- Lets the user see the charge and speed lamps of a hand mixer, and hides the circuit board behind them while they are dark.
- Datum: the flat back of the bezel that it sits in; z points outward.
- Bezel opening: 26.9 × 6.9 mm with round ends at z = 0, narrowing outward by 0.7° a side. The bezel's rim is at z = 4.5 mm.
- Bezel back: 30.5 × 10.5 mm with round ends, free for a seat.
- The board's edge is at z = −1.3 mm.
- Splashes and wiping; knocks from spoons. It must not be pushed inward or fall out.
- 150,000 a year.

Polycarbonate suits a small clear part that gets knocked, and a smoked grade hides the board until a lamp lights. It is injection moulded.

The window goes in from behind. A flange 30.5 × 10.5 mm and 1.2 mm thick bears on the bezel's back, where it is glued, so it can't fall outward. Its rear face ends 0.1 mm from the board's edge, which backs it up if someone presses on it.

The body is 26.7 × 6.7 mm, 0.1 mm clear all round, and has the same 0.7° taper as the opening. It ends at z = 4.3 mm, 0.2 mm below the rim, so the rim takes the scratches. A solid block would sink as it cools, so the back is cored out. That leaves 1.5 mm at the front and about 1.3 mm at the sides.

The model, in OpenSCAD:

```openscad
// Window. z points outward from the axis of the mixer's barrel; the bezel's back is at z = FLANGE_Y.

$fn = 96;

R = 42.5;
DRAFT = 0.7;
BEZEL_L = 30.5;
BEZEL_W = 10.5;
BEZEL_RIM = 1.8;
FLANGE_Y = 38.5;
FLANGE_T = 1.2;
WALL = 1.3;
eps = 0.01;

long = BEZEL_L - 2 * BEZEL_RIM - 0.2;
wide = BEZEL_W - 2 * BEZEL_RIM - 0.2;

// slot of overall size l x w at z = 0, narrowing upward by the draft angle;
// its sides run on below z = 0 by the depth below
module slot(l, w, h, draft = 0, below = 0) {
    hull()
        for (x = [-1, 1] * (l - w) / 2)
            translate([x, 0, -below])
                cylinder(
                    h = h + below,
                    r1 = w / 2 + below * tan(draft),
                    r2 = w / 2 - h * tan(draft)
                );
}

// flange, against the main board's edge
module flange() {
    translate([0, 0, FLANGE_Y - FLANGE_T])
        slot(BEZEL_L, BEZEL_W, FLANGE_T);
}

module boss() {
    translate([0, 0, FLANGE_Y])
        slot(long, wide, R + 0.3 - FLANGE_Y, DRAFT, below = FLANGE_T / 2);
}

module pocket() {
    translate([0, 0, FLANGE_Y - FLANGE_T])
        slot(long - 2 * WALL, wide - 2 * WALL, R - FLANGE_Y, DRAFT, below = eps);
}

difference() {
    union() {
        flange();
        boss();
    }
    pocket();
}
```
